Upright status lights on a mobile robot's corners must glow as even bars, without visible LEDs or screws. This piece spreads the light and carries the circuit board.

- Wall: 2 mm steel, with a slot 14 × 92 mm, corner radius 2.
- Board: 22 × 112 × 1.6 mm, fixed from behind by two M3 × 8 screws on its long axis, 50 mm either side of the middle. Its LEDs stand in a strip 12 mm wide and 80 mm long, up to 3 mm high.
- The light should sit flush or up to 1 mm proud.
- Two lights may stand 48 mm apart, centre to centre.
- A push of 50 N from outside must not loosen it.
- Indoors, wiped with mild cleaner.
- 360 a year, with no money for a mould.

Without a mould, the lens is milled from opal acrylic sheet in two set-ups, one from each side.

The front is a bar of 13.6 × 91.6 mm that fills the slot with 0.2 mm of play and stands 0.5 mm proud. Behind the wall it widens to 26 × 114 mm. This shoulder is glued to the wall's back over about 1,680 mm², so a push of 50 N pulls on the joint with 0.03 MPa. It leaves 22 mm between neighbouring lights.

The body behind the wall is 12 mm deep. A pocket of 14 × 84 mm, 4 mm deep, takes the LEDs. That leaves 10.5 mm of opal material in front of them, which blurs single points into a bar.

The board closes the pocket. Its screws go into M3 threads 7.5 mm deep, where 6.4 mm are used. They lie 50 mm from the middle, beyond the slot's end at 46 mm, so the steel wall hides them.

The model, in CadQuery:

```python
"""Light lens."""

import math
import cadquery as cq

SHEET = 2
SEAM = 0.2
LIGHT_SLOT = (14, 92)
LENS_BODY = (26, 114, 12)
LENS_POCKET = (14, 84, 4)
LIGHT_SCREWS = [(0, -50), (0, 50)]
LENS_THREAD = 7.5
LENS_PROUD = 0.5
PITCH = {3: 0.5, 4: 0.7, 5: 0.8, 6: 1, 8: 1.25, 10: 1.5, 12: 1.75, 16: 2}


def tap_drill(size, depth):
    """Diameter and depth of the hole under a blind thread."""
    return round(size - PITCH[size] + 0.01, 1), depth + 2 * PITCH[size]


def tapped(size, depth, point=140):
    """Cutter for a tapped hole that runs up from z = 0 and ends in the drill's point."""
    diameter, drilled = tap_drill(size, depth)
    r = diameter / 2
    tip = r * math.tan(math.radians(90 - point / 2))
    return (
        cq.Workplane("XZ")
        .polyline([
            (0, 0),
            (size / 2, 0),
            (size / 2, depth),
            (r, depth),
            (r, drilled),
            (0, drilled + tip),
        ])
        .close()
        .revolve(360, (0, 0), (0, 1))
    )


def block(size, z, radius=0):
    """A rectangle of size, extruded from z[0] to z[1]."""
    body = cq.Workplane("XY", origin=(0, 0, z[0])).rect(*size[:2]).extrude(z[1] - z[0])
    return body.edges("|Z").fillet(radius) if radius else body


depth = LENS_BODY[2]
bottom = -SHEET - depth

part = (
    block(LENS_BODY, (bottom, -SHEET))
    .union(block([v - 2 * SEAM for v in LIGHT_SLOT], (-SHEET, LENS_PROUD), 2))
    .cut(block(LENS_POCKET, (bottom, bottom + LENS_POCKET[2]), 4))
)
for x, y in LIGHT_SCREWS:
    part = part.cut(tapped(3, LENS_THREAD).translate((x, y, bottom)))

result = part
```
